Between a quadcopter's legs, which leave 264 mm, this part carries a 4.2 kg battery on top and a 0.9 kg camera gimbal and 1 kg sensor below: 180 N in a 3 g landing. From the aircraft's centre, rear positive, it hangs by M4 screws at (±118.6, ±50) mm. M3 screws hold two battery rails at x = ±87, y = -69.5, -14.5, 40.5 and 95.5; a battery stop at x = 0 and ±76, y = -106 and -94; the gimbal, 38 mm from (0, 9) along both axes; and a latch at (±24, 161.5). The latch's 20 x 14 mm bolt rises at (0, 161.5). The sensor's M3 screws come from below at (±33, 92) and (±33, 128). The battery slides in from behind and is first set down there. 100 a year.

Everything here bolts to one plane, so a flat sheet is enough, and routing cuts the outline and all the holes together. I use 2.5 mm carbon-fibre phenolic laminate. The four M4 screws don't share the load evenly. The battery's centre of mass is at about y = 28 mm, the gimbal's at 9 and the sensor's at 110, so the whole acts at (4.2 x 28 + 0.9 x 9 + 1 x 110) / 6.1 = 39 mm. Each rear screw takes 180 x (50 + 39) / 100 / 2 = 80 N and each front one 10 N, which is still little for M4. The bolted rails stiffen the sheet along the battery.

It is 256 mm wide, which leaves 4 mm to each leg and 7 mm of sheet outside the hanging screws' holes. The main part runs from -112 to 148 mm. Behind it a tongue 120 mm wide goes on to 178 mm, where the battery is set down before it slides in. The latch also needs the tongue.

The bolt's opening is 20.6 x 14.6 mm, 0.3 mm clear all round, with corners of 2.3 mm that a small cutter can follow. Laminate this thin won't hold a thread, so the sensor's four holes are 4.2 mm for press nuts. Four 14 mm holes complete the plate.

The model, in CadQuery:

```python
"""Tray."""

import math
import cadquery as cq

CLEAR = {2: 2.4, 2.5: 2.9, 3: 3.4, 4: 4.5}
PLATE_T = 2.5
SKID_X = 234
SKID_Z = 16
LEG_Y = 50
LEG_LEAN = 22
LEG_COS = math.cos(math.radians(LEG_LEAN))
HANGER_Z = 257
HANGER_AT = (HANGER_Z - SKID_Z) / LEG_COS
HANGER_X = SKID_X - HANGER_AT * math.sin(math.radians(LEG_LEAN))
HANGER_SCREW = 18
TRAY_W = 256
TRAY_FRONT = -112
TRAY_REAR = 148
TRAY_HOLES, TRAY_HOLE_D = [(x, y) for x in (-101, 101) for y in (-48, 42)], 14
TONGUE_W, TONGUE_END = 120, 178  # the tray's tongue, on which the battery is set down
PAYLOAD_Y, PAYLOAD_PITCH, PRESS_NUT_D = 110, (66, 36), 4.2  # four M3 for a second payload, behind the gimbal's sweep
GUIDE_X = 86
GUIDE_Y = 13
GUIDE_SCREWS = (-82.5, -27.5, 27.5, 82.5)
STOP_Y = -100
STOP_SCREWS = [(x, y) for x in (-76, 0, 76) for y in (-6, 6)]
CASE_Y = -84
CASE_L = 204
LID_L = 34
CASE_BACK = CASE_L + LID_L
LATCH = (26, 14, 18)
LATCH_NOSE_W = 20
LATCH_PLAY = 0.3
LATCH_EAR = (24, 5)
LATCH_Y = CASE_Y + CASE_BACK + 0.5 + LATCH[1] / 2
GIMBAL = cq.Vector(0, -14, 134)
YAW_Y = 23  # the yaw axis stands over the centre of mass of all that it turns
MOUNT_R = 38


def both_sides(points, about="y"):
    """An outline from its one half, mirrored about the x or y axis."""
    return points + [(-x, y) if about == "y" else (x, -y) for x, y in points[::-1]]


def on_circle(diameter, count=4, start=45):
    angles = [math.radians(start + 360 * k / count) for k in range(count)]
    return [(diameter / 2 * math.cos(a), diameter / 2 * math.sin(a)) for a in angles]


HANGER_SCREWS = [(i * (HANGER_X - HANGER_SCREW), j * LEG_Y) for i in (-1, 1) for j in (-1, 1)]
GUIDE_BOLTS = [(side * (GUIDE_X + 1), GUIDE_Y + y) for side in (-1, 1) for y in GUIDE_SCREWS]
STOP_BOLTS = [(x, STOP_Y + y) for x, y in STOP_SCREWS]
MOUNT = on_circle(2 * MOUNT_R, start=0)
MOUNT_SCREWS = [(x, GIMBAL.y + YAW_Y + y) for x, y in MOUNT]
PAYLOAD_NUTS = [(i * PAYLOAD_PITCH[0] / 2, PAYLOAD_Y + j * PAYLOAD_PITCH[1] / 2) for i in (-1, 1) for j in (-1, 1)]
LATCH_BOLTS = [(side * LATCH_EAR[0], LATCH_Y) for side in (-1, 1)]


def make_tray():
    outline = both_sides([(TRAY_W / 2, TRAY_FRONT), (TRAY_W / 2, TRAY_REAR), (TONGUE_W / 2, TRAY_REAR), (TONGUE_W / 2, TONGUE_END)])
    latch_window = (
        cq.Workplane("XY")
        .center(0, LATCH_Y)
        .rect(LATCH_NOSE_W + 2 * LATCH_PLAY, LATCH[1] + 2 * LATCH_PLAY)
        .extrude(PLATE_T)
        .edges("|Z")
        .fillet(2.3)
    )
    return (
        cq.Workplane("XY")
        .polyline(outline)
        .close()
        .extrude(PLATE_T)
        .edges("|Z")
        .fillet(5)
        .cut(latch_window)
        .faces(">Z")
        .workplane(origin=(0, 0, 0))
        .pushPoints(TRAY_HOLES)
        .hole(TRAY_HOLE_D)
        .pushPoints(HANGER_SCREWS)
        .hole(CLEAR[4])
        .pushPoints(GUIDE_BOLTS + STOP_BOLTS + MOUNT_SCREWS + LATCH_BOLTS)
        .hole(CLEAR[3])
        .pushPoints(PAYLOAD_NUTS)
        .hole(PRESS_NUT_D)
    )


result = make_tray()
```
